- One of four electrodes in a conductivity cell for salt buffers; 480 a year.
- Datum: the cell's flat back. A reamed 2.5 mm hole runs from there into the side of a 3.7 mm flow channel, whose axis lies 16 mm deep and square to the hole.
- The electrode must touch the liquid there without blocking the channel.
- Behind the back, a socket with contacts for 1 mm round pins pushes on. It has 6 mm of depth.
- The hole has to be tight at 20 bar, and there is no room for a seal ring.
- Liquids: chloride buffers, 20% ethanol, 1 M caustic.

Chlorides would pit a steel electrode in time, so the pole is titanium grade 2. It starts as drawn wire of 2.4 mm, which needs no turning on its main length.

That leaves 0.05 mm all round in the reamed hole for adhesive, which both holds and seals. At 20 bar the liquid pushes with 4.9 mm² × 2 MPa = 10 N, against some 105 mm² of bond, so the joint carries only 0.1 MPa.

The thick part is 14.7 mm long. Its end stands about half a millimetre into the channel at the middle and roughly flush at the sides, so 3.15 mm of the channel's 3.7 stays open above it.

At the other end a pin of 1 by 5.5 mm is turned for the socket. The shoulder behind the pin is set flush with the cell's back, which gives the fitter the right depth without a gauge.

CAD program (CadQuery, mm):

```python
"""Cell pole. It is bonded in with its shoulder flush with the cell's back."""

import cadquery as cq

POLE_D = 2.4
POLE_L = 14.7
POLE_PIN = (1, 5.5)


def rod(d, z0, z1, edge=0.5):
    """The outside of a plain round length with both edges broken."""
    return [(d / 2 - edge, z0), (d / 2, z0 + edge), (d / 2, z1 - edge), (d / 2 - edge, z1)]


def closed(outside, inside=None):
    """A half section from its outside and its bore, both listed with z rising."""
    points = outside + (inside[::-1] if inside else [(0, outside[-1][1]), (0, outside[0][1])])
    return cq.Workplane("XZ").polyline(points).close()


POLE_OUTSIDE = [*rod(POLE_PIN[0], -POLE_PIN[1], 0, 0.2)[:2], (POLE_PIN[0] / 2, 0), (POLE_D / 2, 0), *rod(POLE_D, 0, POLE_L, 0.2)[2:]]

pole = closed(POLE_OUTSIDE).revolve(360, (0, 0, 0), (0, 1, 0))

result = pole
```
